- Stops a pivot pin from turning in a grab's tine. The pin has a flag, a flat arm, welded to its head; this part catches the flag's end.
- Datum: outer face of the tine's side plate.
- Side plate: 8 mm steel, can be drilled to suit.
- Flag: 8 mm thick, lies on the datum face, with a 13 mm hole 42 mm from the pin's axis. It is pushed on along the pin's axis.
- On the plate's inner face, a hub plate swings past 3 mm away. Nothing may stand out there.
- Load: the pin carries 79 kN on a 17.5 mm radius. With friction of 0.15, should the grease run out, that gives 207 N m, or 4.9 kN at the hole, in both directions.
- Logs scrape along the outside.
- Two per tine, 600 a year.

A short round stud through the plate does the job: 12 mm S355 bright bar, turned to 16 mm long. That is the plate's thickness plus the flag's, so its outer end is flush with the flag and gives logs nothing to catch.

The flag's 4.9 kN shears 113 mm², which is 43 MPa. With 1 mm of play in the 13 mm hole the flag drops on even when the tine's weld has moved a little.

The inner end has a 3 mm chamfer. It makes a groove for a weld that can be left flush, since a fillet would use up the 3 mm to the hub. The outer end has a 1 mm chamfer to lead the flag on.

The model, in CadQuery:

```python
"""Flag peg. Its outer end lies on z = 0, 8 mm outside the side plate's outer face; z runs inward."""

import cadquery as cq

LEAD = 1  # lead-in chamfer
SIDE_T = 8
FLAG_T = 8
FLAG_WELD = 3  # chamfer for the flush welds of pins and pegs
PEG_D = 12

peg = (
    cq.Workplane("XY")
    .circle(PEG_D / 2)
    .extrude(SIDE_T + FLAG_T)
    .faces("<Z")
    .edges()
    .chamfer(LEAD)
    .faces(">Z")
    .edges()
    .chamfer(FLAG_WELD)
)

result = peg
```
